The face half of a toy robot's head. Datum: x = y = 0 is the neck's axis, forward is −y, z is height above the floor.

- Rear half: meets at y = 0. Its screw pillars end at (x ±16, z 176, y −10) and (±20, 141, −4).
- Neck: 18.4 mm journal with a flange of 21.4 mm above z 134.4; the head turns on it by hand, against the friction of a 16 x 1.5 mm O-ring in the journal's groove at z 132.3, which rubs in the head's bore.
- Visor: a clear pane 52 mm wide with nearly half-round ends, z 146 to 170.5, curved to 88 mm radius and leaning 9 degrees, with a flange about 1.2 mm wide behind its edge.
- Reflector with a lamp: behind the visor at y = −17, held at x = 0, z 139.5 and 175.
- Ears: 30.4 mm discs on a level axis at z 154.5, with 32.8 mm flanges at x 30.2 to 31.5, each cut flat 15.3 mm above the axis to keep the ear from turning. They must not push in.

A child may press on the head with 50 N. 200,000 a year.

The face carries the visor, the reflector and half of each ear, so I mould it as one ABS shell, drawn straight forward. Its wall is 1.5 to 1.65 mm thick, but only about 0.95 mm in the band round the bezel and in the crown's two grooves, which are sunk by 0.7 mm.

The visor's opening has 0.15 mm of play all round, and a wider seat behind it takes the flange. The pane goes in from inside, so a push from outside drives its flange off the wall, and only the cement holds it. 50 N on some 140 mm² of joint is about 0.4 MPa on average, so the cement must run all round. A bezel frames it. The mouth has seven bars with grooves only 0.5 mm deep, so the wall stays closed.

Four bosses reach back into the rear half's pillars, and two more end at y = −17 for the reflector.

For each ear, two ribs 1 mm thick stand on the side wall, 12 mm above and below its axis. The flange lies in their notches, so a push on the ear goes into the wall. The floor closes round the neck with an 18.7 mm bore and lies under the flange, which keeps the head on.

The part in build123d (millimetres):

```python
"""Head front."""

from functools import cache
from math import atan2, copysign, cos, hypot, pi, radians, sin, tan
from build123d import *

FRONT = -1
WALL = 1.5
DRAFT = tan(radians(1))
RIB_DRAFT = tan(radians(0.6))
FAR = 300
PILOT_D = 1.85
BOSS_D = 4.6
SPIGOT = 1
HEAD_ROWS = [(0, 130.5, 186.7, 32, (2.7, 2.5)), (9, 130.7, 186, 31.7, (2.6, 2.5)), (18, 131.8, 183.5, 30.5, (2.4, 2.5)),
             (27, 133.8, 178.8, 27.8, (2, 2.5)), (36, 136.8, 171.5, 20.5, (1.8, 2.4))]
HEAD_WALL, HEAD_SIDE_X, HELMET_STEP = 1.65, 33.4, 0.7
CROWN_GROOVE = (9, 13)  # from x to x, each side of the crown band
FACE = [(14, 141, 0), (27, 141, 8), (36, 149, 0), (36, 162, 0), (25, 174, 20), (CROWN_GROOVE[1], 177, 0), (CROWN_GROOVE[1], 195, 0),
        (CROWN_GROOVE[0], 195, 0), (CROWN_GROOVE[0], 177.5, 0)]
VISOR_Z, VISOR_Y, VISOR_R, VISOR_TILT = 158, -32.6, 88, 9  # the face is part of a leaning cylinder
VISOR = [(26, 146, 11.5), (26, 170.5, 12.5)]
BEZEL_W = 2.3
MOUTH = [(10.3, 134.5, 1.8), (14.6, 142.6, 7), (22, 146.2, 0), (22, 150, 0)]  # it blends into the bezel
GRILLE, GRILLE_RIBS, GRILLE_PITCH = [(8.6, 136.3, 0), (12, 144.2, 0)], 7, 2.7
EAR_Z, EAR_R, EAR_SEAT_R, EAR_SEAT_X, EAR_OUT_X = 154.5, 15.2, 18, 34.2, 39.2
ARM_SEAM = [(0, 40), (0, -5.8), (-48, -43.3)]  # y and z: the seam follows the upper arm to the elbow
FOREARM_X, FOREARM_Z, WRIST_Y = 44.3, -17.3, -48.5
FOREARM = [(14.9, 4), (14.5, -33), (14.2, -33.3), (14.1, -38.5), (13.8, -38.8), (13.5, -45.3), (11.6, WRIST_Y)]  # radius, y
FOREARM_LINE, ELBOW_CAP, ELBOW_CAP_W = 0.3, [(15.8, -4), (14.4, -25)], 11.6  # the depth of the line along each side; the cap's radius and y
ELBOW_ROWS = [(-16.2, 1.28, 14.8, 0), (-9.5, 0.95, 13.5, 0.7), (-3.5, 0.55, 11.5, 1.2), (1.5, 0.2, 8.6, 1), (4.5, 0, 5.5, 0)]  # y, lean, radius, outward
UPPER_ARM_ROWS = [(-15, 37, 55, 25, 2.6), (-5, 36, 53.3, 20, 2.6), (6, 35, 50.5, 11, 2.6)]
UPPER_ARM_STEP, UPPER_ARM_STEP_Y = 0.4, -7
TRICEPS_ROWS = [(-14, 39.5, 51, 4.5, 2.2), (-9, 36.8, 53.6, 9, 2.4), (-4, 35.9, 53.1, 11.5, 2.6), (6, 35, 50.5, 12, 2.6)]
PAD_IN_X = 24.2
PAD_ROWS = [(22, -15, 9, 10, 2.3), (29, -15, 13.4, 13.5, 2.3), (37, -15, 14.5, 15.5, 2.3), (44, -15, 13, 16, 2.3),
            (50, -15, 9.3, 14.5, 2.3), (54, -14.5, 4.4, 11.5, 2.3), (56.6, -13.5, -1, 7, 2.3)]
PAD_HEM_Z, PAD_HEM_RISE, PAD_BANDS = -5.6, 0.95, [(8.5, 0.4), (3.5, 0.8)]  # armour bands: half width, height
PAD_TAIL = [(38, PAD_HEM_Z, 0), (43, -11.5, 3), (54, -11.5, 4), (55, PAD_HEM_Z, 0)]  # runs into the elbow with no undercut
SHIELD = [(PAD_IN_X, 10.6, 1.5), (PAD_IN_X, -5, 2), (29.5, -13, 1), (36, -13, 1), (49, 7, 1), (44.5, 12.9, 7), (35, 15.3, 16)]
SHIELD_FACE = [(27, -13.5, 0), (38, -16.5, 0), (32, -7, 12.5)]
SHIELD_CHIN = [(38, -16.5, 0), (27, -13.5, 0), (35, -14, -8)]
SHIELD_CHEEK = [(48.5, -14.8, 7), (38, -16.5, 0), (35.5, -14.1, -8)]
HEAD_SCREWS = [(16, 176, -10), (20, 141, -4)]  # x, z, and y of the joint
REFLECTOR_Y = -17
REFLECTOR_SCREWS = (139.5, 175)
EAR_FLANGE_X = (30.2, 31.5)
EAR_FLAT_Z = 15.3
EAR_RIB_X, EAR_RIB_Z, EAR_RIB_T, EAR_RIB_NOTCH = 26.5, 12, 1, 12.3  # inner edge, height from the ear's axis, thickness, depth of the flange's notch
NECK_BORE_R = 9.35
HEAD_FLOOR_Z = 134.1


def outline(corners, inset=0):
    """A closed wire through corners (u, v, radius), drawn in by inset."""
    spots = [Vector(u, v) for u, v, _ in corners]
    sense = copysign(1, sum(a.cross(b).Z for a, b in zip(spots, spots[1:] + spots[:1])))
    bends = []
    for before, spot, after, (*_, radius) in zip(spots[-1:] + spots, spots, spots[1:] + spots[:1], corners):
        a, b = (spot - before).normalized(), (after - spot).normalized()
        turn = atan2(a.cross(b).Z, a.dot(b)) * sense
        spot = spot + Vector(-a.Y - b.Y, a.X + b.X) * (sense * inset / (1 + a.dot(b)))
        r = radius and max(radius - inset * copysign(1, turn), 0.2)
        reach = r * tan(abs(turn) / 2)
        bends.append((spot - a * reach, r and spot + (b - a).normalized() * (r / cos(turn / 2) - r), spot + b * reach))
    edges = []
    for (start, middle, end), following in zip(bends, bends[1:] + bends[:1]):
        edges += [Edge.make_three_point_arc(start, middle, end)] if (end - start).length else []
        edges.append(Edge.make_line(end, following[0]))
    return Wire(edges)


def mirrored(half):
    """The corners of a symmetric outline, from those of its +x half."""
    return half + [(-u, v, r) for u, v, r in reversed(half) if u]


def oblong(u0, u1, v0, v1, radius=0):
    return [(u0, v0, radius), (u1, v0, radius), (u1, v1, radius), (u0, v1, radius)]


def across(axis, at):
    """The sketch plane square to an axis: (y, z) for x, (x, z) for y, (x, y) for z."""
    return {"x": Plane.YZ.offset(at), "y": Plane.XZ.offset(-at), "z": Plane.XY.offset(at)}[axis]


def prism(corners, axis, *stations):
    """An outline carried along an axis through stations (place, inset)."""
    return Solid.make_loft([across(axis, at) * outline(corners, inset) for at, inset in stations], ruled=True)


def drafted(corners, axis, root, tip, inset=0, draft=DRAFT):
    """An outline that narrows from its root to its tip."""
    return prism(corners, axis, (root, inset), (tip, inset + abs(tip - root) * draft))


def cupped(corners, side, depth, inset=0):
    """An outline drafted from just beyond the seam to a depth."""
    return drafted(corners, "y", -side * (1 + inset), side * (depth - inset), inset - (1 + inset) * DRAFT)


def turned(profile, axis, u=0, v=0, inset=0):
    """A profile (radius, place along the axis[, corner radius]) revolved about an axis through (u, v)."""
    centre = across(axis, 0).from_local_coords((u, v))
    way, out = {"x": ((1, 0, 0), (0, 0, 1)), "y": ((0, 1, 0), (0, 0, -1)), "z": ((0, 0, 1), (0, 1, 0))}[axis]
    plane = Plane(centre, x_dir=out, z_dir=Vector(out).cross(Vector(way)))
    return Solid.revolve(plane * Face(outline([(*p, 0)[:3] for p in profile], inset)), 360, Axis(centre, way))


def pin(axis, u, v, tip, root, d, draft=0):
    """A round pin, d across at its tip, that grows toward its root."""
    return turned([(0, tip), (d / 2, tip), (d / 2 + abs(root - tip) * draft, root), (0, root)], axis, u, v)


def faceted(solid, point, normal, inset=0):
    """What is left behind a plane."""
    normal = Vector(normal).normalized()
    return solid - Solid.make_cylinder(FAR, FAR, Plane(Vector(point) - normal * inset, z_dir=normal))


def facet(points, hand=1):
    """Point and forward normal of the plane through three points, or of its mirror image."""
    a, b, c = (Vector(hand * x, y, z) for x, y, z in points)
    normal = (b - a).cross(c - a)
    return a, normal * -copysign(1, normal.Y)


def pair(solid):
    return [solid, solid.mirror(Plane.YZ)]


def both(places):
    return [(hand * u, *rest) for u, *rest in places for hand in (1, -1)]


def half_oval(low, high, depth, fullness, past):
    """Points of a full-cornered half oval, evenly spaced, that leans in from the seam."""
    half, fine = (high - low) / 2, []
    for k in range(721):
        c, s = cos(k * pi / 720), sin(k * pi / 720) if k < 720 else 0
        power = 2 / (fullness[c > 0] if isinstance(fullness, tuple) else fullness)
        rise = s**power * (depth + past)
        fine.append((low + half + (half - rise * DRAFT) * copysign(abs(c) ** power, c), rise - past))
    run = [0]
    for a, b in zip(fine, fine[1:]):
        run.append(run[-1] + hypot(b[0] - a[0], b[1] - a[1]))
    points = []
    for k in range(1, 16):
        i = next(i for i, s in enumerate(run) if s > run[-1] * k / 16)
        t = (run[-1] * k / 16 - run[i - 1]) / (run[i] - run[i - 1])
        points.append(tuple(a + (b - a) * t for a, b in zip(fine[i - 1], fine[i])))
    return [fine[0], *points, fine[-1]], run[-1] / 16


def hull(rows, axis, side, inset=0, past=1):
    """One side of a smooth body, lofted along x or z through rows (place, low, high, depth, fullness)."""
    sections = []
    for k, (at, *sizes, fullness) in enumerate(rows):
        a, b = rows[max(k - 1, 0)], rows[min(k + 1, len(rows) - 1)]
        low, high, depth = (size + way * inset * hypot(1, (b[i] - a[i]) / (b[0] - a[0]))
                            for i, size, way in zip((1, 2, 3), sizes, (1, -1, -1)))
        points, step = half_oval(low, high, depth, fullness, past + inset / 4)
        spot = lambda u, d, at: Vector(at, side * d, u) if axis == "x" else Vector(u, side * d, at)
        curve = Edge.make_spline([spot(u, d, at) for u, d in points], [spot(-DRAFT * step, way * step, 0) for way in (1, -1)],
                                 parameters=list(range(17)), scale=False)
        sections.append(Wire([curve, Edge.make_line(curve @ 1, curve @ 0)]))
    return Solid.make_loft(sections)


def beyond_seam(side):
    """All that lies on the other shell's side."""
    return prism(oblong(-FAR, FAR, -FAR, FAR), "y", (0, 0), (-side * FAR, 0))


@cache
def skull(side, inset):
    rows = [(-x, *rest) for x, *rest in reversed(HEAD_ROWS[1:])] + HEAD_ROWS
    return hull(rows, "x", side, inset)


def face_round(inset):
    axis = Plane((0, VISOR_Y, VISOR_Z)).rotated((-VISOR_TILT, 0, 0))
    return Solid.make_cylinder(VISOR_R - inset, 100, Plane(axis.from_local_coords((0, VISOR_R, -50)), x_dir=(1, 0, 0), z_dir=axis.z_dir))


@cache
def head_skin(side, inset=0):
    with BuildPart() as head:
        add(skull(side, inset and inset + HEAD_WALL - WALL))
        if not inset:
            sunk = [mirrored(FACE)] if side == FRONT else [oblong(hand * CROWN_GROOVE[0], hand * CROWN_GROOVE[1], 176, 195) for hand in (1, -1)]
            add([prism(corners, "y", (-side * 0.5, 0.2), (side * 45, -0.3)) - skull(side, HELMET_STEP) for corners in sunk], mode=Mode.SUBTRACT)
        add(drafted(oblong(-HEAD_SIDE_X, HEAD_SIDE_X, 120, 200), "y", -side * 3, side * 45, inset), mode=Mode.INTERSECT)
        if not inset:
            add(pair(faceted(pin("x", 0, EAR_Z, 36, 32, 2 * EAR_SEAT_R - 0.6, 0.15), (EAR_SEAT_X, 0, 0), (1, side * DRAFT, 0))))
        if side == FRONT:
            bezel = prism(mirrored(VISOR), "y", (-14, inset - BEZEL_W - 2.5), (-26.5, inset - BEZEL_W - 0.6), (-40, inset - BEZEL_W + 0.3))
            mouth = prism(mirrored(MOUTH), "y", (-12, inset - 1.6), (-40, inset + 0.3))
            add((bezel + mouth) & face_round(inset))
    return head.part


def beyond_arm_seam(side):
    corners = [(y, z, 0) for y, z in ARM_SEAM] + [(-side * FAR, ARM_SEAM[-1][1] - 1, 0), (-side * FAR, ARM_SEAM[0][1], 0)]
    return prism(corners, "x", (-FAR, 0), (FAR, 0))


def elbow_section(y, lean, r, out):
    plane = Plane((FOREARM_X + out, y, FOREARM_Z), x_dir=(0, lean, 1), z_dir=(0, 1, -lean))
    return Wire([Edge.make_ellipse(r * hypot(1, lean) + 0.01, r, plane)])


def forearm_line(way):
    """A V along the outer (1) or inner (-1) side of the forearm."""
    vee = [(-FOREARM_LINE, 0), (FOREARM_LINE, 0.7), (FOREARM_LINE, -0.7)]
    return Solid.make_loft([across("y", y) * outline([(FOREARM_X + way * (r + out), FOREARM_Z + up, 0) for out, up in vee]) for r, y in FOREARM], ruled=True)


def elbow_cap():
    (_, rear), (_, front) = ELBOW_CAP
    sector = drafted(oblong(FOREARM_X + 10, FOREARM_X + 20, FOREARM_Z - ELBOW_CAP_W / 2, FOREARM_Z + ELBOW_CAP_W / 2), "y", rear + 1, front - 1)
    return turned([(0, rear), *ELBOW_CAP, (0, front)], "y", FOREARM_X, FOREARM_Z) & sector


@cache
def arm_skin(side, inset=0):
    pad = hull(PAD_ROWS[:-1] if inset else PAD_ROWS, "x", side, inset)
    if not inset:
        for half, height in PAD_BANDS:
            pad += faceted(hull(PAD_ROWS, "x", side, -height), (0, side * half, 0), (0, side, 0))
    hem = [(55, PAD_HEM_Z, 1.5)] if side == FRONT else PAD_TAIL
    pad &= cupped([(PAD_IN_X + 1, PAD_HEM_Z, 0), *hem, (62, 4, 0), (62, 30, 0), (PAD_IN_X + 1, 30, 0)], side, 40, inset)
    if side == FRONT:
        shield = cupped(SHIELD, side, 30, inset)
        for points in (SHIELD_FACE, SHIELD_CHIN, SHIELD_CHEEK):
            shield = faceted(shield, *facet(points), inset)
        pad = faceted(faceted(pad, *facet(SHIELD_FACE), inset + 0.6), *facet(SHIELD_CHEEK), inset + 0.6)
        pad = faceted(pad, (0, 0, PAD_HEM_Z), (0, -PAD_HEM_RISE, -1), inset + 0.2)
        upper = hull(UPPER_ARM_ROWS, "z", side, inset or UPPER_ARM_STEP)
        if not inset:
            upper += faceted(hull(UPPER_ARM_ROWS, "z", side, past=0.6), (0, UPPER_ARM_STEP_Y, 0), (0, -1, 0.35))
        profile = [FOREARM[0], FOREARM[-2], FOREARM[-1]] if inset else FOREARM
        profile = [(r - inset, y + inset * (0.5 + 0.5 * (y == WRIST_Y))) for r, y in profile]
        forearm = turned([(0, profile[0][1]), *profile, (0, profile[-1][1])], "y", FOREARM_X, FOREARM_Z)
        if not inset:
            forearm = forearm - [forearm_line(1), forearm_line(-1)] + elbow_cap()
    else:
        shield = faceted(drafted(SHIELD, "y", -11 - inset, 6 - inset, inset - (11 + inset) * DRAFT), (0, 6, PAD_HEM_Z - 0.6), (0, 1, -1), inset)
        shield = faceted(shield, (0, 0, 8), (0, 0.4, 1), inset)
        upper = hull(TRICEPS_ROWS, "z", side, inset, 4).moved(Pos(0, -3, 0))
        upper += drafted(PAD_TAIL + [(55, -3, 0), (PAD_TAIL[0][0], -3, 0)], "y", -9 - inset, 0.5, inset - 9.1 * DRAFT - inset * DRAFT)
        forearm = Solid.make_loft([elbow_section(y - inset * (1 - lean), lean, r - inset * (0.5 + min(lean, 0.5)), out) for y, lean, r, out in ELBOW_ROWS])
    return shield + pad + upper + forearm


@cache
def within(skin, side):
    """The room up to the middle of a shell's wall, and the other shell's side: it trims ribs and bosses."""
    return skin(side, WALL / 2) + (beyond_arm_seam(side) if skin is arm_skin else beyond_seam(side))


def boss(x, z, y=0):
    return pin("y", x, z, y + SPIGOT, y - 45, BOSS_D, RIB_DRAFT)


def pilot(x, z, mouth, depth=7.4):
    way = copysign(1, depth)
    return turned([(0, mouth + way), (PILOT_D / 2 + 0.3, mouth + way), (PILOT_D / 2 + 0.3, mouth), (PILOT_D / 2, mouth - 0.3 * way),
                   (PILOT_D / 2 - abs(depth) * RIB_DRAFT, mouth - depth), (0, mouth - depth)], "y", x, z)


def rib(x0, x1, z0, z1, side, tip=0):
    """A rib that stands on a shell's wall and ends at y = tip."""
    return drafted(oblong(min(x0, x1), max(x0, x1), z0, z1), "y", tip + side * 45, tip, -45 * RIB_DRAFT, RIB_DRAFT)


def head_openings():
    return [pin("x", 0, EAR_Z, hand * 31, hand * 36, 2 * (EAR_R + 0.15)) for hand in (1, -1)] + [pin("z", 0, 0, 128, 137, 2 * NECK_BORE_R)]


def ear_ribs(z, side):
    """They stand on the side wall, and take a push on the ear; its flange lies in their notch."""
    notch = drafted(oblong(EAR_FLANGE_X[0] - 0.25, EAR_OUT_X, z - 2, z + 2), "y", -side, side * EAR_RIB_NOTCH, -RIB_DRAFT, RIB_DRAFT)
    return pair(rib(EAR_RIB_X, HEAD_SIDE_X, z - EAR_RIB_T / 2, z + EAR_RIB_T / 2, side) - notch)


def head_fittings(side):
    """The floor round the neck, and what holds and clocks the ears."""
    fittings = [rib(-13.4, 13.4, 128, HEAD_FLOOR_Z - 0.15, side)]
    for way in (1, -1):
        fittings += ear_ribs(EAR_Z + way * EAR_RIB_Z, side)
        fittings.append(rib(way * EAR_FLANGE_X[0], way * 34, EAR_Z + EAR_FLAT_Z + 0.3, 178, side))
    return fittings


with BuildPart() as shell:
    add(head_skin(FRONT) - beyond_seam(FRONT))
    add(head_skin(FRONT, WALL), mode=Mode.SUBTRACT)
    bosses = [boss(*joint) for joint in both(HEAD_SCREWS)] + [boss(0, z, REFLECTOR_Y - SPIGOT) for z in REFLECTOR_SCREWS]
    add([feature & within(head_skin, FRONT) for feature in bosses + head_fittings(FRONT)])
    add([pilot(x, z, y + SPIGOT, y + 20.5) for x, z, y in both(HEAD_SCREWS)], mode=Mode.SUBTRACT)
    add([pilot(0, z, REFLECTOR_Y, depth) for z, depth in zip(REFLECTOR_SCREWS, (12, 6.5))], mode=Mode.SUBTRACT)
    add(head_openings(), mode=Mode.SUBTRACT)
    add(drafted(mirrored(VISOR), "y", -20, -40, -0.2) - face_round(4.5), mode=Mode.SUBTRACT)
    add(drafted(mirrored(VISOR), "y", -12, -40, -1.6) & (face_round(WALL) - face_round(12)), mode=Mode.SUBTRACT)  # the visor's seat
    bars = [prism(oblong(x - 0.9, x + 0.9, GRILLE[0][1] + 0.6, GRILLE[1][1] - 0.6), "y", (-25, 0), (-45, 0))
            for x in (GRILLE_PITCH * (k - (GRILLE_RIBS - 1) / 2) for k in range(GRILLE_RIBS))]
    add(prism(mirrored(GRILLE), "y", (-28, 0), (-40, 0)) - bars - face_round(0.5), mode=Mode.SUBTRACT)

result = shell.part
```
